Design the rotating shell of an outrunner motor on a spraying drone. It carries the magnets round a fixed stator and drives the propeller on top. Heights are from its open rim.

- Magnet ring: magnets in their own steel yoke, which returns the flux; 133.94 mm outside, 0.29 kg, from 6 to 29 mm, bonded in. The air gap is only 0.6 mm.
- Shaft: 15.04 mm seat from 29 to 45 mm.
- Upper bearing: its inner ring, 20.4 mm outside, ends at 29 mm and must carry the shell.
- Windings reach 31.5 mm, their terminals 32.5 mm.
- Propeller hub: sits at 45 mm, 36 mm wide, with four M5 screws at (±15.5, ±11). Two bolt heads, 13 mm across, hang 5.5 mm below it at ±46 mm.

Peak torque is 22 N m, thrust 225 N, top speed 2,500 rpm. The windings need cooling air. It works in rain and spray mist. We need 800 a year.

The air gap rules this piece, so the magnet seat and the shaft bore are turned in one chucking. 6061 is light, machines well and takes anodising against the spray.

The wall round the magnets is 2 mm. At 2,500 rpm the ring pulls it with about 200 N of hoop force over 46 mm², some 4 MPa.

The 15.00 mm bore gives a 0.04 mm press on the shaft over 16 mm. Its boss is 20 mm across at the bottom, so it rests on the bearing's inner ring alone.

The top is a cone, from 70 mm across at the hub to the full 138 mm. Stepped pockets follow it inside and leave a skin of about 1.7 mm at the thinnest. Near the middle 11 mm of metal remains for the M5 threads. The pocket floor at 34 mm clears the terminals by 1.5 mm.

Two 15 mm holes take the bolt heads. Eight slots, 2.5 mm high, are milled through the rim above the magnets, where rotation throws the warm air out.

The model, in build123d:

```python
"""Motor bell."""

import math
from collections import namedtuple
from build123d import *

Drilling = namedtuple("Drilling", "at along d depth kind blind", defaults=("drill", False))
UP = (0, 0, 1)
BOTH = (1, -1)
PITCH = {3: 0.5, 4: 0.7, 5: 0.8, 6: 1, 8: 1.25}  # ISO 261 coarse
LEAD_IN = 0.5


def corners(x, y):
    """A point and its three mirror images."""
    return [(x, y), (-x, y), (-x, -y), (x, -y)]


def tan(angle):
    return math.tan(math.radians(angle))


BEARING = (15, 32, 9)
BASE_H = 29
BELL_D = 138
BELL_H = 45
YOKE_D = 134
BELL_OUTSIDE = [(35, BELL_H), (BELL_D / 2, 35), (BELL_D / 2, 0)]
BELL_INSIDE = [(YOKE_D / 2 + LEAD_IN, 0), (YOKE_D / 2, LEAD_IN), (YOKE_D / 2, BASE_H)]
BELL_POCKETS = [(10, 65, 34), (25, 58, 36.5), (25, 52, 38.2), (25, 46, 40), (25, 40, 41.8)]  # inner and outer radius, floor
VENTS, VENT_Z, VENT_H, VENT_CUTTER, VENT_DEPTH = 8, 30.5, 2.5, 40, 6.5
PIVOT_X = 46
HUB_SCREW = (15.5, 11)
BELL_HOLES = [*[Drilling((x, y, BELL_POCKETS[0][2]), UP, 5, BELL_H - BELL_POCKETS[0][2], "tap") for x, y in corners(*HUB_SCREW)]]
BELL_HEAD_ROOM = 15
ADD = Mode.ADD
CUT = Mode.SUBTRACT
PLAN = Plane.XY
SIDE = Plane.XZ


def outline(points):
    """A closed sketch through (u, v) corners; a third number rounds that corner."""
    with BuildSketch() as sketch:
        Polygon(*[p[:2] for p in points], align=None)
        for u, v, radius in (p for p in points if len(p) == 3):
            fillet(sketch.vertices().sort_by_distance((u, v, 0))[0], radius)
    return sketch.sketch


def discs(d, centres=((0, 0),), bore=0):
    with BuildSketch() as sketch:
        with Locations(*centres):
            Circle(d / 2)
            if bore:
                Circle(bore / 2, mode=CUT)
    return sketch.sketch


def prism(sketch, plane, low, high, mode=ADD):
    """Extrudes a sketch between two coordinates of the axis that is square to its plane."""
    axis = Vector(*map(abs, plane.z_dir))
    extrude(Pos(axis * low) * (plane * sketch), amount=high - low, dir=axis, mode=mode)


def aim(point, way):
    """A place with its z along a direction."""
    return Plane(origin=point, z_dir=way).location


def turned(profile, at=Location(), mode=ADD):
    """Revolves (radius, z) corners about the z of a place."""
    revolve(at * (SIDE * outline(profile)), Axis(at), mode=mode)


def tap_drill(d):
    return round(d - PITCH[d] + 0.01, 1)


def drill(holes):
    """Cuts a table of holes. Bores have a lead-in, blind threads the deeper hole of their tap drill."""
    for hole in holes:
        r = hole.d / 2
        profile = [(r + LEAD_IN, 0), (r, LEAD_IN)] if hole.kind == "bore" or hole.kind == "ream" and hole.d > 8 else [(r, 0)]
        profile += [(r, hole.depth)]
        if hole.kind == "tap" and hole.blind:
            core, floor = tap_drill(hole.d) / 2, hole.depth + 2 * PITCH[hole.d]
            profile += [(core, hole.depth), (core, floor), (0, floor + core * tan(20))]
        else:
            profile += [(0, hole.depth)]
        turned([(0, 0), *profile], aim(hole.at, hole.along), CUT)


r = BEARING[0] / 2
with BuildPart() as bell:
    turned([*BELL_OUTSIDE, *BELL_INSIDE, (r, BASE_H), (r, BELL_H - LEAD_IN), (r + LEAD_IN, BELL_H)])
    for inner, outer, floor in BELL_POCKETS:
        prism(discs(2 * outer, bore=2 * inner), PLAN, BASE_H, floor, CUT)
    prism(discs(BELL_HEAD_ROOM, [(side * PIVOT_X, 0) for side in BOTH]), PLAN, BASE_H, BELL_H, CUT)
    with BuildSketch(PLAN.offset(VENT_Z)):
        with PolarLocations(BELL_D / 2 + VENT_CUTTER / 2 - VENT_DEPTH, VENTS):
            Circle(VENT_CUTTER / 2)
    extrude(amount=VENT_H, mode=CUT)
    drill(BELL_HOLES)

result = bell.part
```
